At the top of a porcelain post, this arm carries a fuse cutout's upper contact, its hood and the bracket for a loadbreak tool.

The datum is the middle of the post's socket at the cement's surface; x points forward, square to the post, and z up along it. The oval socket, 21 × 26 mm and 58 deep, runs backward and 25° downward.
- An M10 bolt, parallel to the post, stands at x = 46.7.
- The hood sits at z = 11.9, the bracket hangs at z = -0.1. Both have 5 mm pegs, 12 mm before and behind the bolt, up to 2.5 mm long. Both must still shift slightly, to line up with the shut fuse.
- The hood's slot for the contact leaf starts at x = 66.7, and the hood's walls are 42 mm apart.

The tool pulls 200 N parallel to the post at x = 185. Rain and ice reach it. 20,000 a year.

The arm must offer two parallel seats square to the post, on a root that dives 25° into the porcelain. It is drop-forged in S355 with the parting following the knee, then drilled.

The flat is 12 mm thick, the distance between the seats, and 28 wide. It ends at x = 65.7, 1 mm short of the slot. At the bolt hole the tool's pull gives 200 × 139 / 375 = 74 MPa. The 16.5 mm rod sees 200 × 185 / 441 = 84 MPa where it enters the cement, far below the 345 at which S355 yields when over 16 mm thick.

The bolt hole is 11 mm and the two peg holes 5.5. That squares hood and bracket, yet leaves 0.25 mm each way for lining them up.

The root is 55 mm long, with three pairs of 2 mm scallops against pull and twist. Sides have 6° of draft. The piece is galvanised, and painted with bitumen except where it is clamped.

CAD program (CadQuery, mm):

```python
"""Upper insert. The origin is the knee, midway between the seats: x = 12.7, z = 5.9 from the brief's datum.

END_KNEE_X and UPPER_BOLT_X count from the post's axis.
"""

import cadquery as cq

ROOT_LENGTH = 55
END_KNEE_X, END_KNEE, END_SLANT = 45, 14, 25  # the end roots bend toward the core, under 11 to 35 of porcelain
ROD_D = 16.5
FLAT_T = 12
FLAT_W = 28
UPPER_FLAT_END = 19
FORGE_DRAFT = 6
UPPER_BOLT_X = 79
BOLT_HOLE = 11
PEG_HOLE = 5.5
PEG_PITCH = 24


def root(reach):
    """An insert's rod along x, cemented where x < 0; the scallops key it against pull and twist."""
    rod = (
        cq.Workplane("XY")
        .polyline([(-ROOT_LENGTH, 0), (reach + 6, 0), (reach + 6, 3), (reach, ROD_D / 2), (-ROOT_LENGTH, ROD_D / 2)])
        .close()
        .revolve(360, (0, 0, 0), (1, 0, 0))
        .edges("%CIRCLE")
        .edges(">>X[-2]")
        .fillet(4)
    )
    scallops = (
        cq.Workplane("XZ", origin=(-ROOT_LENGTH / 2, 0, 0))
        .rarray(11, ROD_D + 6, 3, 2)
        .circle(5)
        .extrude(ROD_D, both=True)
    )
    chisel = (  # chisel end, which leaves the dies
        cq.Workplane("XZ", origin=(-ROOT_LENGTH, 0, 0))
        .polyline([(0.5, 0), (6, 9), (-1, 9), (-1, -9), (6, -9)])
        .close()
        .extrude(ROD_D, both=True)
    )
    return rod.cut(scallops).cut(chisel)


def end_insert(bolt_x, beyond):
    """The forging; its flat lies along x from the knee."""
    end = bolt_x + beyond - END_KNEE_X
    outline = (
        cq.Sketch()
        .push([((end - 1) / 2, 0)])
        .rect(end + 1, FLAT_W)
        .reset()
        .vertices("<X")
        .fillet(10)
        .reset()
        .vertices(">X")
        .fillet(4)
        .reset()
    )
    flat = (
        cq.Workplane("XY")
        .placeSketch(outline)
        .extrude(FLAT_T / 2, taper=FORGE_DRAFT)
        .faces(">Z")
        .edges()
        .fillet(1.5)
        .mirror("XY", union=True)
    )
    end_root = root(END_KNEE).translate((-END_KNEE, 0, 0)).rotate((0, 0, 0), (0, 1, 0), -END_SLANT)
    return flat.union(end_root)


holes = (
    cq.Workplane("XY", origin=(UPPER_BOLT_X - END_KNEE_X, 0, 0))
    .circle(BOLT_HOLE / 2)
    .pushPoints([(-PEG_PITCH / 2, 0), (PEG_PITCH / 2, 0)])
    .circle(PEG_HOLE / 2)
    .extrude(FLAT_T, both=True)
)

result = end_insert(UPPER_BOLT_X, UPPER_FLAT_END).cut(holes)
```
